- The thumb presses this button to throw a tip off a hand-held pipette. It moves 6 mm straight down and drives a rod behind the motor.
- Datum: the pipette's vertical axis, and the lower edge of the button's window in the housing's front, height 0.
- Window: 18 mm wide, 15 mm high inside; both ends serve as stops. The skin lies 12 to 16 mm in front of the axis.
- Rod: 4 mm steel, 13.4 mm behind the axis, top at 8.8 mm.
- Return spring round the rod: 5.5 mm outside, pushes up at -3.2 mm.
- Motor: 20 mm square on the axis, top at -10.7 mm.
- Housing's guide rib: on the centre plane, edge 13.25 mm in front of the axis, from -11 to -0.9 mm.
- Thumb: 25 N in use, 45 N at worst, 20 mm in front of the axis.
- Wiped with 70% ethanol; either hand.
- 10,000 a year.

Thumb and rod stand 33.4 mm apart with the motor between them, so the button is a ledge, a skirt and an arm in one moulding. ABS suits it because the rod is bonded in.

The arm is 3 mm wide but 13.5 mm high, to resist bending. Near the rod, 45 × 29.7 = 1,337 N mm on at least 76 mm³ gives 18 MPa. At full press the motor is 1.5 mm below it and 0.5 mm below the skirt.

The rod sits 12 mm deep. Its moment of 45 × 33.4 = 1,503 N mm presses the hole's ends with about 6 × 1,503 / (4 × 12²) = 16 MPa. Half that depth would give 63 MPa, too much for ABS.

The ledge's underside lies 6 mm above the window's lower edge, which sets the travel. The skirt closes that gap at rest and leans on the guide rib when the thumb tips the button forward.

The part in CadQuery (millimetres):

```python
"""Ejector button.

Height 0 here is 0.8 mm above the window's lower edge; the pipette's axis is Z and the front faces -Y.
SILL_Z (the window's lower edge) and BUTTON_Z (height 0 here) are measured from the tip's lower end. A depth is -z.
"""

import math
import cadquery as cq

SLOT_W, SILL_Z, BUTTON_Z, BUTTON_H, EJECT = 18, 257.7, 258.5, 14.2, 6
BUTTON_LEVEL = 9.5
ARM_DROP, SKIRT_DROP, SKIRT_Y = 4, 5, -13.3
ROD_D = 4
ROD_Y = 13.4
ROD_GRIP = 8
LUG_D = 7.4


def posts(places, d, start, end, draft=0.7):
    """Round bosses or pins along the pull, d across at the depth start and growing toward end."""
    far = d + 2 * abs(end - start) * math.tan(math.radians(draft))
    post = (
        cq.Workplane("XZ")
        .polyline([(0, -start), (d / 2, -start), (far / 2, -end), (0, -end)])
        .close()
        .revolve(360, (0, 0), (0, 1))
        .val()
    )
    return cq.Workplane("XY").pushPoints(places).eachpoint(lambda at: post.moved(at))


def drawn(outline, start, end, draft=1):
    """A flat outline carried from one depth to another, shrinking by the draft."""
    return cq.Workplane("XY", origin=(0, 0, -start)).placeSketch(outline).extrude(start - end, taper=draft)


def rounded(w, h, r, at=(0, 0)):
    return cq.Sketch().push([at]).rect(w, h).reset().vertices().fillet(r).reset()


def ledge_hollow():
    """Cores the root of the thumb ledge from below."""
    return (
        cq.Workplane("YZ", origin=(-SLOT_W, 0, 0))
        .polyline([(-20.5, 0), (-11, 0), (-11, BUTTON_LEVEL + 1), (-14, BUTTON_LEVEL + 1), (-20.5, BUTTON_LEVEL - 1.9)])
        .close()
        .extrude(2 * SLOT_W)
        .intersect(drawn(rounded(SLOT_W - 4, 12, 1, (0, -16)), 0, -BUTTON_H))
    )


half, stop, level = SLOT_W / 2 - 0.2, SILL_Z + EJECT - BUTTON_Z, BUTTON_LEVEL

plan = (
    cq.Sketch()
    .polygon([(-half, -9.2), (-half, -16), (1.4 - half, -25), (half - 1.4, -25), (half, -16), (half, -9.2), (-half, -9.2)])
    .vertices(cq.selectors.BoxSelector((-SLOT_W, -17, -1), (SLOT_W, -15, 1)))
    .fillet(20)
    .reset()
    .vertices("<Y")
    .fillet(4.5)
    .reset()
)
side = (
    cq.Sketch()
    .polygon([(-8, stop), (-8, BUTTON_H), (-13.5, BUTTON_H), (-17.5, BUTTON_H - 1.9), (-26, BUTTON_H - 2.7), (-26, stop + 2.4),
              (-19.5, stop + 2.4), (-15.5, stop), (-8, stop)])
    .vertices(cq.selectors.BoxSelector((-20, 0, -1), (-13, 20, 1)))
    .fillet(3)
    .reset()
)
at_level = cq.Workplane("XY", origin=(0, 0, level))
ledge = (
    at_level.placeSketch(plan).extrude(6, taper=1)
    .union(cq.Workplane("XY", origin=(0, 0, level)).placeSketch(plan).extrude(-6, taper=1))
    .intersect(cq.Workplane("YZ", origin=(-SLOT_W, 0, 0)).placeSketch(side).extrude(2 * SLOT_W))
)


def is_rim(e):
    mid = e.positionAt(0.5)
    if abs(mid.z - level) <= 0.5 or abs(e.tangentAt(0.5).z) >= 0.8:
        return False
    return mid.y < (-9.5 if abs(mid.x) > 1 else -24)


ledge = ledge.edges().filter(is_rim).fillet(1.1)

skirt = (
    cq.Workplane("XY", origin=(0, 0, level + 1.5))
    .moveTo(0.2 - half, -11.1)
    .threePointArc((0, SKIRT_Y), (half - 0.2, -11.1))
    .lineTo(half - 0.2, -9.4)
    .lineTo(0.2 - half, -9.4)
    .close()
    .extrude(-(level + 1.5 + SKIRT_DROP), taper=1)
)

# the arm over the motor
arm = cq.Workplane("XY", origin=(0, 0.5, level)).rect(3, 22).extrude(-level - ARM_DROP, taper=1)
lug = cq.Workplane("XY", origin=(0, ROD_Y, level)).circle(LUG_D / 2).extrude(-level - ARM_DROP, taper=1)

button = (
    ledge.cut(ledge_hollow())
    .union(skirt)
    .union(arm.union(lug))
    .cut(posts([(0, ROD_Y)], ROD_D + 0.1, -ROD_GRIP, ARM_DROP, 0.6))
)

result = button
```
